Design the hub of a side brush that sweeps dirt from skirting boards toward a robot's roller.

- Heights are from the floor, on the brush's vertical axis.
- The hub turns in a round well of 12.3 mm radius, whose roof is at 10.8 mm. The well's mouth flares out to 18 mm radius at 5.5 mm.
- A gear above has a socket of 5.6 x 4.2 mm that opens downward at 10.9 mm and is 7.4 mm deep. Its walls lean in by 0.6 degrees, which leaves 5.48 mm between the short sides at 16.5 mm. Two opposite windows in its short sides, 3 mm wide, have their lower edges at 16.5 mm.
- Bristles come as nylon bundles, 2.2 mm thick and 50 mm long. Their tips must sweep a 53 mm radius on the floor.
- Torque: 0.02 N m running, 0.11 N m when jammed; up to 156 rpm.
- Sills of 4 mm pass underneath.
- Owners pull the brush off by hand to clear hair, and push it back.
- 60,000 a year.

The bundles need a firm hold and the gear needs a snap that survives many removals. Polypropylene moulded round the tufts' fused roots does both.

Five tufts lie 72 degrees apart and point 20 degrees down, so they leave the well and meet the floor well inside their 53 mm sweep. About 6.4 mm of each is buried in the hub. Polypropylene doesn't bond to nylon: only its shrinkage would grip plain rods, and filaments could slip out of the middle. So the bundles are ordered with their root ends melted together into a bead 2.6 mm wide and 1 mm long, which the plastic locks in; their 50 mm include it. The bead bears on π/4 x (2.6² - 2.2²) = 1.5 mm² of plastic. If an owner pulls the brush off by a single tuft, 22 N press there with 15 N/mm², half of the 30 or so at which polypropylene yields. The disc is only 0.4 mm thick over the bead and 0.5 mm under it, but so briefly that it fills from the thicker plastic beside it. The 22 mm disc is a low cone that follows them; it clears the well's wall by 1.3 mm and its roof by 0.4 mm, and stays 4.7 mm above the floor.

A 5.4 x 4 mm peg carries the torque. It is split into two legs, each with a barb that clicks into a window. Going in, each leg bends up to 0.46 mm: 1.5 x 1.23 x 0.46 / 6.1² = 2.3% strain, which polypropylene takes repeatedly. Ramps on the barbs let it pull off at an estimated 22 N.

Openings in the disc under the barbs let the mould form them without slides.

The model, in CadQuery:

```python
"""Brush hub. Moulded round its tufts. Its peg goes in with 15 N and pulls out over 45 degree ramps with 22 N."""

import math
import cadquery as cq

DRAFT = 0.6
SHUT_OFF = 3  # the lean of every edge along which the halves of a mould shut on each other
LEVEL = 3.9
TUFTS = 5
BRUSH_ROOF = 10.8
BRUSH_GEARS = [BRUSH_ROOF + 5.7 + k * LEVEL for k in range(3)]
HUB_D, HUB_Z, HUB_T, HUB_FOOT, TUFT_ROOT, TUFT_D, TUFT_SLOPE = 22, 10.3, 3.7, 4.7, 5.3, 2.2, 20  # the tufts point down from HUB_Z on the axis
TUFT_BEAD_D, TUFT_BEAD_L = 2.6, 1  # the fused root end of each tuft, which the plastic locks in
HUB_PEG, HUB_TIP, HUB_LEG, HUB_BARB, HUB_BARB_W = (5.4, 4), BRUSH_GEARS[0] + 1.7, 1.3, 0.5, 2.4  # the split peg that clicks into the gear


def lean(height, degrees=DRAFT):
    return height * math.tan(math.radians(degrees))


def tuft_level(r):
    return HUB_Z - lean(r, TUFT_SLOPE)


def straight_tuft():
    """A bundle as it is moulded in, from the bead at its root out past the rim."""
    slope = math.radians(TUFT_SLOPE)
    way = cq.Plane(origin=(0, 0, HUB_Z), xDir=(0, 1, 0), normal=(math.cos(slope), 0, -math.sin(slope)))
    root = cq.Workplane(way).workplane(offset=TUFT_ROOT)
    bundle = root.circle(TUFT_D / 2).extrude(HUB_D)
    bead = root.circle(TUFT_BEAD_D / 2).extrude(TUFT_BEAD_L)
    return bundle.union(bead)


def hub_disc():
    """A low cone that follows the tufts."""
    r, top, half = HUB_D / 2, BRUSH_ROOF - 0.4, HUB_T / 2
    shoulder = (HUB_Z + half - top) / lean(1, TUFT_SLOPE)
    corners = [
        (0, top - HUB_T),
        (shoulder, top - HUB_T),
        (r - 2.3, HUB_FOOT),
        (r - 0.7, HUB_FOOT),
        (r, tuft_level(r)),
        (r - 0.7, tuft_level(r - 0.7) + half),
        (shoulder, top),
        (0, top),
    ]
    return cq.Workplane("XZ").polyline(corners).close().revolve(360, (0, 0, 0), (0, 1, 0))


def barb_room(top):
    """Across both barbs of the brush's peg, from the hub's underside up to level top."""
    foot = BRUSH_ROOF - 0.4 - HUB_T
    flare = 2 * lean(BRUSH_GEARS[0] + 0.6 - foot, SHUT_OFF)
    return (
        cq.Workplane("XY", origin=(0, 0, foot))
        .rect(HUB_PEG[0] + 2 * HUB_BARB + 0.1 + flare, HUB_BARB_W + flare)
        .extrude(top - foot, taper=SHUT_OFF)
    )


def hub_windows():
    """Under each barb, for the steel that forms it."""
    return barb_room(BRUSH_GEARS[0] + 0.6).cut(cq.Workplane("XY").box(HUB_PEG[0] - 0.2, HUB_D, 2 * HUB_TIP))


top, ledge, x = BRUSH_ROOF - 0.4, BRUSH_GEARS[0], HUB_PEG[0] / 2

peg = (
    cq.Workplane("XY", origin=(0, 0, top))
    .placeSketch(cq.Sketch().rect(*HUB_PEG).vertices().fillet(0.5))
    .extrude(HUB_TIP - top, taper=DRAFT)
    .faces(">Z")
    .edges()
    .chamfer(0.3)
)
slot = (
    cq.Workplane(cq.Plane(origin=(0, 0, HUB_TIP), xDir=(1, 0, 0), normal=(0, 0, -1)))
    .rect(2 * (x - HUB_LEG) + 0.15, HUB_PEG[1] + 1)
    .extrude(HUB_TIP - top - 0.5, taper=DRAFT)
)
hub = hub_disc().union(peg).cut(slot).cut(hub_windows())

barb = ((-0.5, ledge), (-0.1, ledge - 0.08), (HUB_BARB, ledge + 0.5), (HUB_BARB, ledge + 0.7), (-0.3, HUB_TIP), (-0.5, HUB_TIP))
barbs = (
    cq.Workplane("XZ")
    .polyline([(x + out, z) for out, z in barb])
    .close()
    .extrude(HUB_BARB_W, both=True)
    .intersect(barb_room(HUB_TIP + 1))
)
hub = hub.union(barbs).union(barbs.mirror("YZ"))

hub = hub.cut(cq.Workplane(obj=cq.Solid.makeCone(1.2, 1.2 - lean(HUB_T - 1, 1), HUB_T - 1, cq.Vector(0, 0, top - HUB_T))))

tuft = straight_tuft()
for k in range(TUFTS):
    hub = hub.cut(tuft.rotate((0, 0, 0), (0, 0, 1), 360 * k / TUFTS))

result = hub
```
